- A silver block on the outside of a toy robot's left forearm, where a toy shield will be mounted. The shield is drawn later, to suit this part.
- Datum, with the arm hanging: x outward from the robot's middle, y from the arm's centre line, z up from the floor.
- Seat: a flat pad on the forearm at x = 98.8, y = ±7, z = 175 to 232.
- Two 3.1 mm holes in the pad, at y = 0, z = 191 and 225.
- The shield weighs 30 g and bears on the fitting at z = 191. With the arm held level that is 0.3 N, plus a child's tugging.
- Keep inside x = 116, where the shoulder ends, and below the elbow's boss at z = 238.
- It must look like machinery, and must not come off in the hands of a three-year-old. We need 100,000 a year.

Looks come first here, since 0.3 N is next to nothing. I build the fitting as a row of five stepped blocks, 2.6 to 9.5 mm high, in one ABS moulding painted silver. The tallest stands at z = 184 to 199, over the shield's place, and gives it a firm, easily found seat at x = 108.3, well inside the shoulder.

All flanks lean by 8 degrees. That reads as cast metal and lets the part leave the mould in a straight pull.

Solid blocks of 4.5 to 9.5 mm would sink on their show faces as they cool, so these four are hollow from behind, with walls of about 2 mm. Even the one of 4.5 mm, if solid, would be over twice as thick as the walls beside it; its hollow is 2.5 mm deep, which leaves it a roof of 2 mm. Only the one of 2.6 mm is thin enough to stay solid.

Two pegs, 2.9 mm at their tips, reach 3 mm into the forearm. They grow from the roofs of two hollow blocks, with rounded roots. They only place the part: they have 0.14 mm of play in their holes, and the longer one, free over 7.5 mm, would break at about 16 N sideways. So the glue takes every tug. It goes on all of the back that meets the pad, not just the rim, and that face is kept free of paint. The glued area is about 330 mm². A hard tug of 90 N is then 0.3 MPa, or 1.3 MPa at the edge if it pulls at one end, and well-cemented ABS holds several times that.

The part in FreeCAD (millimetres):

```python
"""Forearm fitting."""

import math
import FreeCAD as App
import Part
from FreeCAD import Vector

WALL = 2
PIN_DRAFT = 0.6  # degrees, on the pegs
CORNER_R = 1
ROOT_R = 0.5
PEG_D, PEG_L = 3, 3
FITTING_X, FITTING_Y = 98.8, 8
FITTING_BLOCKS = [(174, 186, 7), (184, 199, 9.5), (197, 206, 2.6), (204, 220, 4.5), (218, 233, 5.5)]  # from z, to z, height
FITTING_PEGS = [(0, 191), (0, 225)]


def inset(outline, by):
    u0, u1, v0, v1 = outline
    return u0 + by, u1 - by, v0 + by, v1 - by


def prism(outline, h0, h1, draft):
    """An outline at h0, extruded to h1 and narrowing by the draft."""
    u0, u1, v0, v1 = outline
    a0, a1, b0, b1 = inset(outline, (h1 - h0) * math.tan(math.radians(draft)))
    # a wedge narrows along y, so it is turned to narrow along x
    wedge = Part.makeWedge(u0, h0, v0, b0, a0, u1, h1, v1, b1, a1)
    return wedge.rotated(Vector(0, 0, 0), Vector(0, 0, 1), -90)


def post(at, root, tip, d, draft=PIN_DRAFT):
    """A round boss: d across at its tip, and wider toward its root."""
    length = root - tip
    root_r = d / 2 + length * math.tan(math.radians(draft))
    return Part.makeCone(d / 2, root_r, length, Vector(tip, *at), Vector(1, 0, 0))


def coved(room, r=CORNER_R):
    """A room with all its edges rounded, but for those of its mouth."""
    return room.makeFillet(r, [e for e in room.Edges if e.BoundBox.XMax > FITTING_X + 0.1])


def fitting_outline(low, high, height):
    half = FITTING_Y - 3 + height / 3
    return -half, half, low, high


def fitting_hollows():
    return [prism(inset(fitting_outline(*block), WALL), FITTING_X, FITTING_X + block[2] - WALL, 8)
            for block in FITTING_BLOCKS if block[2] > 4]


blocks = [prism(fitting_outline(*block), FITTING_X, FITTING_X + block[2], 8) for block in FITTING_BLOCKS]
fitting = blocks[0].multiFuse(blocks[1:]).removeSplitter()
fitting = fitting.cut([coved(hollow) for hollow in fitting_hollows()])

pegs, roots = [], []
for at in FITTING_PEGS:
    for low, high, height in FITTING_BLOCKS:
        if low < at[1] < high:
            pegs.append(post(at, FITTING_X + height - 1, FITTING_X - PEG_L, PEG_D - 0.1))
            roots.append(Vector(FITTING_X + height - WALL, *at))
fitting = fitting.multiFuse(pegs).removeSplitter()

# the circles where the pegs meet the floors of the hollows
root_edges = [e for e in fitting.Edges if any((e.CenterOfMass - p).Length < 0.01 for p in roots)]
fitting = fitting.makeFillet(ROOT_R, root_edges)

result = fitting
Part.show(result)
```
